The wearer of a hydraulic knee turns this collar by thumb to choose lock, normal or free movement, 40 degrees apart. Heights are from the cylinder's top face; angles are from the rear.

- Journal: 30 mm, from 4.0 to 6.4 mm up.
- Cover above: its inner face is 22 mm up, 40 mm wide inside; its rim is 19.7 mm up.
- Two valve pins at radius 17.4 mm, at 65.5 and 114.5 degrees, stand 4.0 mm up and work when pressed to 2.2 mm. Lock presses neither, normal the first, free both. Each can push up with 250 N.
- A sprung 4 mm detent pin at radius 17.7 mm, 222 degrees, pushes up with 14 to 27 N and must snap the collar into each place. Its nose is rounded by 1.6 mm, round a flat 0.8 mm wide.
- A 3 mm stop pin at the same radius, -37 degrees, stands 3 mm up and ends the travel.
- Used with wet hands outdoors, -10 to 45 °C; 1,500 a year.

Cam, detent track, stops and grip can all be moulded into one piece, which saves separate pieces and their joints. PBT with 30 % glass stays stiff under the pins and takes up little water.

A web 2.4 mm thick turns on the journal with 0.3 mm of play. One cam under it, flat from 14 to 87 degrees, is long enough to cover both pins in free and only the first in normal. In lock it has passed both. A hub rises from the web to within 0.05 mm of the cover, close to the pins' radius, so their 250 N go up into the cover with little bending.

The detent track has three notches with 36 degree slopes that meet in crests, so the collar can rest between modes only on a crest itself. There the flat on the pin's nose can balance it over 2.6 degrees, and between normal and lock the knee is then not locked. Between free and normal the second pin is still more than half pressed, so the knee can give way under load. The wearer must turn until the collar snaps home, and the pin needs a fully round nose, of 2 mm radius, to narrow that spot. The spring then asks for roughly 7 to 13 N at the tab, before friction. Two ribs meet the stop pin after 40 degrees each way.

Outside are 64 fine ribs and a thumb tab with three bumps; the tab is cored to thin its wall. As drawn that wall is still uneven: about 1.3 mm inside the core, 1.7 mm at its sides and 3 mm under the thumb. The core should reach 1 mm further out before the mould is cut, which leaves 2 mm there.

The model, in CadQuery:

```python
"""Mode collar. The cylinder's top face, from which the brief gives its heights, is at z = 85; x points to the rear, where the angles start."""

import cadquery as cq
from math import cos, radians, sin

DETENT_R = 17.7
DETENT_ANGLE = 222
COLLAR_PIN_ANGLE = -37
COLLAR_PIN_D = 3
STEM_D = 30
CAP_SEAT = 107
COLLAR_BOTTOM, COLLAR_TOP, COLLAR_D, COLLAR_IN, COLLAR_RIBS, COLLAR_RIB_DEPTH, COLLAR_BAND = 85.4, 104.5, 46, 41, 64, 0.6, 1.6
TAB_ROOT, TAB_OUT, TAB_W, TAB_R, TAB_BEVEL, BUMP_D, BUMP_H, BUMP_PITCH, MODE_TURN = 21, 27.1, 7, 2.8, 0.6, 4, 0.4, 5.2, 40
WEB_Z, WEB_T, CAM_Z, CAM_FLAT, CAM_RAMP_END, DETENT_CREST, DETENT_APEX = 89, 2.4, 87.2, (14, 87), 100, 85.5, 90


def oblong(length, width, radius):
    return cq.Sketch().rect(length, width).vertices().fillet(radius).reset()


def turned(profile):
    """A turned piece, from the (diameter, z) of its half section."""
    return cq.Workplane("XZ").polyline([(d / 2, z) for d, z in profile]).close().revolve(360, (0, 0, 0), (0, 1, 0))


def polar(r, angle, z=0):
    return cq.Vector(r * cos(radians(angle)), r * sin(radians(angle)), z)


COLLAR_BORE, TRACK_IN, TRACK_OUT, COLLAR_HUB_TOP = STEM_D + 0.3, 15.6, COLLAR_IN / 2 + 0.6, CAP_SEAT - 0.05  # the detent holds it up, and it can sink 0.4
COLLAR_PARTING = COLLAR_TOP - COLLAR_BAND


def collar_section(z, shrink):
    corners = []
    for k in range(COLLAR_RIBS):
        for share, depth in ((0.2, COLLAR_RIB_DEPTH), (0.38, 0), (0.62, 0), (0.8, COLLAR_RIB_DEPTH)):
            corners.append(polar(COLLAR_D / 2 - shrink - depth, (k + share) * 360 / COLLAR_RIBS, z))
    return cq.Wire.makePolygon(corners, close=True)


def track(stations, inner=TRACK_IN, outer=TRACK_OUT, top=DETENT_APEX + 0.6):
    """A rib under the collar's web, from (angle, z of its face)."""
    wires = [
        cq.Wire.makePolygon([polar(r, angle, h) for r, h in ((inner, z), (outer, z), (outer, top), (inner - 0.1, top))], close=True)
        for angle, z in stations
    ]
    return cq.Solid.makeLoft(wires, True)


def detent_face(turn):
    """Three notches, with slopes that meet in crests: the track has no flat, but the one on the pin's nose can still balance on a crest."""
    off = abs((turn + MODE_TURN / 2) % MODE_TURN - MODE_TURN / 2)
    return DETENT_APEX - (DETENT_APEX - DETENT_CREST) * off / (MODE_TURN / 2)


def tab_side(y, inset):
    low, high, out, r = COLLAR_BOTTOM + inset, COLLAR_TOP - inset, TAB_OUT - inset, TAB_R - inset
    return (
        cq.Workplane("XZ", origin=(0, y, 0))
        .moveTo(TAB_ROOT, low)
        .lineTo(out - r, low)
        .tangentArcPoint((r, r))
        .lineTo(out, high - r)
        .tangentArcPoint((-r, r))
        .lineTo(TAB_ROOT, high)
        .close()
        .val()
    )


def tab_core():
    bottom, top = COLLAR_BOTTOM - 1, COLLAR_TOP - 2.5
    return (
        cq.Workplane("XY", origin=(COLLAR_D / 2, 0, bottom))
        .placeSketch(oblong(2.3, 3.4, 0.6), oblong(2.3 - 0.4, 3.4 - 0.4, 0.6).moved(cq.Location(cq.Vector(0, 0, top - bottom))))
        .loft()
    )


collar = cq.Workplane(obj=cq.Solid.makeLoft([collar_section(COLLAR_BOTTOM, 0.25), collar_section(COLLAR_PARTING, 0)], True))
collar = collar.union(cq.Workplane("XY", origin=(0, 0, COLLAR_PARTING)).circle((COLLAR_D + 0.1) / 2).extrude(COLLAR_BAND))

# for the thumb, with a bevelled rim and three bumps
flank, past = TAB_W / 2 - 0.4 - TAB_BEVEL, TAB_W / 2 + 0.1
tab = cq.Workplane(obj=cq.Solid.makeLoft([tab_side(-past, past - flank), tab_side(-flank, 0), tab_side(flank, 0), tab_side(past, past - flank)], True))
bumps = (
    cq.Workplane("XZ", origin=(0, flank, 0))
    .pushPoints([(TAB_OUT + BUMP_H - BUMP_D / 2, (COLLAR_BOTTOM + COLLAR_TOP) / 2 + k * BUMP_PITCH) for k in (-1, 0, 1)])
    .circle(BUMP_D / 2)
    .extrude(2 * flank)
)
plan = [(TAB_ROOT, -TAB_W / 2), (TAB_OUT + 1, 0.4 - TAB_W / 2), (TAB_OUT + 1, TAB_W / 2 - 0.4), (TAB_ROOT, TAB_W / 2)]
tab = tab.union(bumps).intersect(cq.Workplane("XY", origin=(0, 0, 80)).polyline(plan).close().extrude(30))
collar = collar.union(tab).cut(tab_core())

# inside: a web, and a hub that bears on the cap's cover right above the pins
collar = collar.cut(turned([(0, 80), (COLLAR_IN + 0.2, 80), (COLLAR_IN, WEB_Z), (COLLAR_BORE, WEB_Z), (COLLAR_BORE, WEB_Z + WEB_T), (COLLAR_IN, WEB_Z + WEB_T), (COLLAR_IN + 0.5, 106), (0, 106)]))
collar = collar.union(turned([(COLLAR_BORE, WEB_Z + WEB_T), (COLLAR_BORE + 3.8, WEB_Z + WEB_T), (COLLAR_BORE + 3.4, COLLAR_HUB_TOP), (COLLAR_BORE + 0.4, COLLAR_HUB_TOP)]))

# The cam is one step. In the middle (normal) it holds the first pin down; turned right (free), the second too; turned left (lock), neither.
# Its ramp lies where the first pin's push helps the detent. The second's does too, but for a few degrees on free's side of the crest. Both tracks and the hub are greased.
start, end = CAM_FLAT
collar = collar.union(track([*[(start + (end - start) * k / 6, CAM_Z) for k in range(7)], ((end + CAM_RAMP_END) / 2, (CAM_Z + WEB_Z) / 2), (CAM_RAMP_END, WEB_Z)]))
steps = [k * MODE_TURN / 8 for k in range(-10, 11)]
collar = collar.cut(track([(DETENT_ANGLE + turn, WEB_Z - 1) for turn in steps[1:-1]], DETENT_R - 1.7, DETENT_R + 1.9, DETENT_APEX + 0.2))
collar = collar.union(track([(DETENT_ANGLE + turn, detent_face(turn)) for turn in steps]))

for way in (1, -1):  # two ribs that meet the stop pin
    rib = (
        cq.Workplane("XY")
        .box(TRACK_OUT - TRACK_IN, 2.5, WEB_Z + 1 - DETENT_CREST, centered=(False, True, False))
        .translate((TRACK_IN, way * (COLLAR_PIN_D / 2 + 2.5 / 2), DETENT_CREST))
    )
    collar = collar.union(rib.rotate((0, 0, 0), (0, 0, 1), COLLAR_PIN_ANGLE + way * MODE_TURN))

result = collar
```
